Every wheel of an outdoor robot has a nut and a shaft end at the middle of its hub that must be kept dry and free of grit, and 120 covers a year are needed for them. Take the hub's outer end face as datum. The hub is 36 mm in diameter, with a lead-in of 20 degrees over the last 1.5 mm. The wheel's web begins 16 mm inboard.

Outboard, the longest shaft stands 16 mm proud, with a nut and a 25 mm washer on it. The cover turns with the wheel at up to 170 rpm and must stay on over bumps. A mechanic should be able to pull it off by hand, many times, without damaging the hub.

Screws would need threads in the hub, and a hard press fit would mark it each time it came off. An O-ring can both hold and seal, so the cap slips over the hub with a bore of 36.1 mm and grips by rubber alone.

The ring is 36 × 1.5 mm, in an internal groove 38.4 mm in diameter and 2 mm wide. That leaves 1.2 mm between groove and hub, a squeeze of 20%. The cap overlaps the hub by 8 mm, and the groove lies far enough in to sit past the lead-in.

It is turned from 6061-T6 bar, 42 mm in diameter, which leaves 1.8 mm of wall behind the groove. Beyond the hub the bore narrows to 32 mm, and this step stops the cap on the hub's end face. The inside is 19 mm deep there, 3 mm more than the shaft needs, and closes with a 3 mm end.

The model, in FreeCAD:

```python
"""Hub cap. z runs outboard along the wheel's axis from the robot's middle; the hub's outer end face is at z = 166."""

import FreeCAD as App
import Part
from FreeCAD import Vector

HUB_D, HUB_END, CAP_D, CAP_X = 36, 166, 42, (158, 188)
CAP_GROOVE = (38.4, 2)
CAP_RING_X = 162


def make_hub_cap():
    mouth, top = CAP_X
    edge = 0.5
    outer = CAP_D / 2
    seat = (HUB_D + 0.1) / 2
    bore = (HUB_D - 4) / 2

    # Half of the turned piece's section; its edges are chamfered.
    points = [
        (seat + edge, mouth),
        (outer - edge, mouth),
        (outer, mouth + edge),
        (outer, top - edge),
        (outer - edge, top),
        (0, top),
        (0, top - 3),
        (bore, top - 3),
        (bore, HUB_END + edge),
        (bore + edge, HUB_END),
        (seat, HUB_END),
        (seat, mouth + edge),
    ]
    points = [Vector(x, 0, z) for x, z in points]
    section = Part.Face(Part.makePolygon(points + points[:1]))
    cap = section.revolve(Vector(0, 0, 0), Vector(0, 0, 1), 360)

    diameter, width = CAP_GROOVE
    groove = Part.makeCylinder(diameter / 2, width, Vector(0, 0, CAP_RING_X - width / 2))
    return cap.cut(groove)


result = make_hub_cap()
Part.show(result)
```
